Please design the water vessel of a stovetop kettle. Heights are from the hob, radii from the vertical axis.

- Holds at least 1.4 L, weighs at most 330 g, is no wider than 175 mm and stands on a circle at least 115 mm across.
- Lid: a 76.2 mm skirt, 10 mm deep, drops in and seats at 104.5 mm. Its spring catches under a rounded edge 4.5 mm below the seat.
- Two handle brackets, front and rear, fit a shoulder that slopes 10 degrees and is 98.3 mm high at radius 54.5. Each takes two 3 mm sealing rivets, 28 mm apart. Together they lift 60 N.
- A spout with an 11 mm mouth is welded to the front wall. Its root covers about 32 mm of width, from 35 to 78 mm up. Scale must not enter it, but steam should reach its top at part fills.

Gas or electric heat, boiling water. 200,000 a year.

A seam near the flame is a leak waiting to happen, so the vessel is one piece of 304, 0.5 mm thick, about 277 g. The blank is some 300 mm across: two draws with an anneal, then the belly and neck are rolled, the holes drilled in one jig, and the outside polished after the spout is welded on.

The widest diameter is 155 mm and the volume about 1.56 L. The base stands on a ring from about 123 to 131 mm; its middle is dished up 0.8 mm so that heat bows it away from the hob.

The neck is rolled inward to a bead with a 77 mm bore, which leaves the lid 0.4 mm a side. The bead's rounded lower edge is the spring's catch, and the raw edge is tucked under the shoulder.

Seven 5.5 mm holes behind the spout give 166 mm² against 95 mm² at its mouth. They stop only flakes wider than 5.5 mm: finer scale still enters the spout, so that need is met only in part, and the kettle's instructions must call for regular descaling. An eighth, centred 74 mm up, passes steam. The four rivet holes are 3.2 mm.

The model, in CadQuery:

```python
"""Body."""

import cadquery as cq
from math import atan, copysign, degrees, radians, sin, tan

SHEET = 0.5  # thickness of the steel
SHOULDER_R, SHOULDER_Z, SHOULDER_SLOPE = 64.5, 96.5, 10
NECK_FOOT_R, NECK_Z = 45, 104.5
NECK_R, NECK_ROLL, LIP_DEPTH, LIP_R = 38.5, 1.5, 4.5, 43  # the edge is rolled in to a bead, and tucked under the shoulder
BASE_RING, BASE_DISH = 60, 0.8  # it stands on a ring, and heat bows the dished middle away from the hob
STRAINER_D, STRAINER_PITCH, STRAINER_RING = 5.5, 8.5, 6  # holes behind the spout
STRAINER_R, STRAINER_Z, STRAINER_TILT = 70, 53, 11
VENT_RISE = 21  # one more hole, at the top of the spout's root, lets steam up the spout


def shoulder_z(r):
    return SHOULDER_Z + (SHOULDER_R - r) * tan(radians(SHOULDER_SLOPE))


BASE = [(0, BASE_DISH, 0), (BASE_RING / 2, BASE_DISH, 2000), (BASE_RING, 0, 100)]
BODY = [*BASE, (73.5, 0, 10), (78.5, 22, 30), (69.5, 53, 90), (SHOULDER_R, SHOULDER_Z, 5), (NECK_FOOT_R, shoulder_z(NECK_FOOT_R), 6)]
NECK = [(NECK_R + 2.5, NECK_Z, NECK_ROLL), (NECK_R, NECK_Z, NECK_ROLL), (NECK_R, NECK_Z - LIP_DEPTH, NECK_ROLL), (LIP_R, NECK_Z - LIP_DEPTH, 0)]
FOOT_R = 54.5
RIVET_Y, RIVET_HOLE = 14, 3.2  # 3 mm rivets swell in these holes and seal them
PORT = cq.Plane(cq.Location((-STRAINER_R, 0, STRAINER_Z), (0, STRAINER_TILT - 90, 0)))
SIDES = [cq.Location((0, 0, 0), (0, 0, angle)) for angle in (180, 0)]  # front, rear
FOOT = cq.Location((FOOT_R, 0, shoulder_z(FOOT_R)), (0, SHOULDER_SLOPE, 0))
WING = degrees(atan(RIVET_Y * sin(radians(SHOULDER_SLOPE)) / FOOT_R))  # both ends of a bracket's foot bend down by this angle to follow the shoulder
FOOT_HOLES = [
    cq.Location((0, way * RIVET_Y / 2, 0), (-way * WING, 0, 0)) * cq.Location((0, way * RIVET_Y / 2, 0))
    for way in (-1, 1)
]
RIVET_SEATS = [side * FOOT * hole for side in SIDES for hole in FOOT_HOLES]


def beside(corners, gap):
    """The corners of the parallel line, that far to the left."""
    points = [cq.Vector(*c[:2]) for c in corners]
    ways = [(b - a).normalized() for a, b in zip(points, points[1:])]
    moved = []
    for point, corner, come, go in zip(points, corners, ways[:1] + ways, ways + ways[-1:]):
        point = point + cq.Vector(0, 0, gap).cross(come + go) * (1 / (1 + come.dot(go)))
        moved.append((point.x, point.y, corner[2] and corner[2] - copysign(1, come.cross(go).z) * gap))
    return moved


def section(corners, thickness=SHEET):
    """A cut through sheet metal that lies on the left of the line, each corner rounded to its radius."""
    outline = corners + beside(corners, thickness)[::-1]
    path = cq.Workplane("XZ").moveTo(*outline[0][:2])
    for before, (x, y, r), after in zip(outline, outline[1:], outline[2:] + outline[:1]):
        if not r:
            path = path.lineTo(x, y)
            continue
        corner = cq.Vector(x, y)
        back = (cq.Vector(*before[:2]) - corner).normalized()
        on = (cq.Vector(*after[:2]) - corner).normalized()
        half = back.getAngle(on) / 2
        start = corner + back * (r / tan(half))
        middle = corner + (back + on).normalized() * (r / sin(half) - r)
        end = corner + on * (r / tan(half))
        path = path.lineTo(start.x, start.y).threePointArc((middle.x, middle.y), (end.x, end.y))
    return path.close()


body = section(BODY + NECK).revolve(360, (0, 0, 0), (0, 1, 0))

strainer = cq.Workplane(PORT).polarArray(STRAINER_PITCH, 0, 360, STRAINER_RING).circle(STRAINER_D / 2).extrude(4, both=True)
vent = cq.Workplane(PORT).pushPoints([(0, 0), (VENT_RISE, 0)]).circle(STRAINER_D / 2).extrude(4, both=True)
body = body.cut(strainer).cut(vent)

for seat in RIVET_SEATS:
    body = body.cut(cq.Workplane(cq.Plane(seat)).circle(RIVET_HOLE / 2).extrude(2, both=True))

result = body
```
